The vane of a small air motor must be sealed against its chamber while it swings to and fro.

- The vane is steel, 3.5 mm thick. It reaches 15.8 mm from the axis and stands 1.2 mm short of each end of the chamber.
- It grows from a hub with a 15 mm forged core, milled to 13 mm away from the vane. The hub's ends stop 0.3 mm short of the chamber's ends.
- The chamber is 34 mm across and 37.5 high. Its end corners slope over 0.9 mm of radius and 1.56 of height.
- A 16 mm bearing seat opens in each end face; air must not reach it.
- The vane swings 90 degrees, and up to 5 more each way. A fixed divider between hub and bore keeps the air on the vane's two sides apart; its seal rubs on the bare 13 mm hub and on the nitrile at the hub's ends.
- Either side may be pressurised, from 0.15 to 1.0 MPa, with the other vented.
- Friction must stay low enough to start at 0.15 MPa.
- Greased once, then unlubricated air at 5 to 60 °C for 10 million strokes. 1,500 a year.

Pressure comes from either side, so there are two lips, each leaning toward its own chamber. Air presses the loaded lip onto the wall, and little preload is needed at 0.15 MPa.

The lips are 6.4 mm apart over their tips and about 0.7 thick. They are moulded 0.3 mm larger than the chamber and touch it on bands 0.3 mm wide, which limits friction. Between them the heel stays 0.25 mm off the wall. They run round the vane's three free edges and follow the sloped corners.

At each end the hub flares to 17.8 mm, outside the 16 mm bearing seat. A bead 0.4 mm wide seals there, also with 0.3 mm of squeeze.

Nitrile suits greased air service in this temperature range. It is compression moulded over the primed steel and bonds to it, so no clamp or groove is needed. The pad is 5.2 mm thick, 0.85 on each side of the vane. The parting runs between the lips, away from their sealing bands. It does cross the bead at each end, in line with the vane and opposite it, so the flash must be trimmed flush there.

CAD program (CadQuery, mm):

```python
"""Vane seal. Nitrile on the vane and the hub's ends. Its lips and beads are drawn free, SQUEEZE into the chamber's walls."""

import math
import cadquery as cq

CHAMBER_D, HUB_D, CHAMBER_LOW, CHAMBER_HIGH = 34, 13, 21, 16.5  # the last two add up to the chamber's height
CORNER_W, CORNER_ANGLE = 0.9, 30  # the seals' lead-in; the chamber comes in two halves, and a chamfer where they meet would let air round the seals
FLARE_D, FLARE_H = 17.8, 1.4  # the hub flares at each end to seal outside the bearing seat
CHAMBER_L = CHAMBER_LOW + CHAMBER_HIGH
CORE_D, CORE_INSET = 15, 0.3  # as forged
LAND_AT, LAND_CUTTER_D, LAND_FROM = 1.5, 20, 48  # the divider's seal runs on bare steel, from this angle off the vane
VANE_R, VANE_T, VANE_INSET = 15.8, 3.5, 1.2
SQUEEZE, BEAD_W, BEAD_RAMP = 0.3, 0.4, 0.9
PAD_T, HEEL_W, HEEL_GAP = 5.2, 2.8, 0.25
LIP_SPAN, LIP_BAND, LIP_T, LIP_ROOT = 6.4, 0.3, 0.7, 1
ROOT_T, ROOT_L = 9, 7.5  # the nitrile ends on the machined hub


def polar(r, angle):
    return r * math.cos(math.radians(angle)), r * math.sin(math.radians(angle))


def bore_line(inset):
    """The chamber's wall from floor to ceiling, with its two sloped corners, moved inward by inset."""
    slope = math.radians(CORNER_ANGLE)
    wall, end = CHAMBER_D / 2 - inset, CHAMBER_D / 2 - CORNER_W - inset * math.tan(math.pi / 4 - slope / 2)
    knee = inset + (wall - end) / math.tan(slope)
    return [(end, inset), (wall, knee), (wall, CHAMBER_L - knee), (end, CHAMBER_L - inset)]


def vane_blade():
    """The forged blade, with a full round edge."""
    return (
        cq.Workplane("XY", origin=(0, 0, VANE_INSET))
        .box(VANE_R, VANE_T, CHAMBER_L - 2 * VANE_INSET, centered=(False, True, False))
        .edges("|X or >X")
        .fillet(VANE_T / 2 - 0.05)
    )


def make_vane_shaft():
    """The vane shaft between the chamber's ends, where the nitrile sits on it."""
    near, far = HUB_D / 2, HUB_D / 2 + LAND_CUTTER_D
    core = cq.Workplane("XY", origin=(0, 0, CORE_INSET)).circle(CORE_D / 2).extrude(CHAMBER_L - 2 * CORE_INSET)
    land = (  # the land for the divider's seal
        cq.Workplane("XY", origin=(0, 0, LAND_AT))
        .moveTo(*polar(near, LAND_FROM))
        .threePointArc((-near, 0), polar(near, -LAND_FROM))
        .tangentArcPoint(polar(far, -LAND_FROM), relative=False)
        .threePointArc((-far, 0), polar(far, LAND_FROM))
        .tangentArcPoint(polar(near, LAND_FROM), relative=False)
        .close()
        .extrude(CHAMBER_L - 2 * LAND_AT)
    )
    return core.cut(land).union(vane_blade())


def vane_section(y, inset):
    """The chamber cut at y beside the vane's middle, less inset at the bore and both ends."""
    edge = [(math.sqrt(r * r - y * y), y, z) for r, z in bore_line(inset)]
    return cq.Wire.makePolygon([(0, y, inset), *edge, (0, y, CHAMBER_L - inset)], close=True)


def both_ends(points):
    """An axial section turned about z at the chamber's floor, and its mirror image at the ceiling."""
    sections = [points, [(r, CHAMBER_L - z) for r, z in points[::-1]]]
    return [cq.Workplane("XZ").polyline(half).close().revolve(360, (0, 0), (0, 1)) for half in sections]


steel, bead = make_vane_shaft(), FLARE_D / 2 - BEAD_W
lip = [(HEEL_W / 2, HEEL_GAP), (LIP_SPAN / 2 - LIP_BAND, -SQUEEZE), (LIP_SPAN / 2, -SQUEEZE)]
rim, knee = (FLARE_D / 2, -SQUEEZE), (FLARE_D / 2, FLARE_H)
waist = (HUB_D / 2, FLARE_H + (FLARE_D - HUB_D) / 2)
toe = waist[1] + 1
root = [(0, ROOT_T / 2), (ROOT_L, ROOT_T / 2), (ROOT_L + (ROOT_T - VANE_T) / 2, VANE_T / 2)]

stations = [*[(-y, inset) for y, inset in lip[::-1]], *lip]
seal = cq.Workplane(obj=cq.Solid.makeLoft([vane_section(y, inset) for y, inset in stations], True))
for way in (1, -1):
    groove = [vane_section(way * PAD_T / 2, LIP_ROOT), vane_section(way * LIP_SPAN / 2, LIP_T - SQUEEZE)]
    seal = seal.cut(cq.Workplane(obj=cq.Solid.makeLoft(groove, True)))
seal = seal.union(
    cq.Workplane("XY", origin=(0, 0, LIP_T))
    .polyline([*[(x, -y) for x, y in root], *root[::-1]])
    .close()
    .extrude(CHAMBER_L - 2 * LIP_T)
)
for flare in both_ends([(0, -SQUEEZE), rim, knee, (waist[0] - 1, toe), (0, toe)]):
    seal = seal.union(flare)
for well in both_ends([(0, -1), (bead, -1), (bead, -SQUEEZE), (bead - BEAD_RAMP, CORE_INSET), (0, CORE_INSET)]):
    seal = seal.cut(well)

result = seal.cut(steel)
```
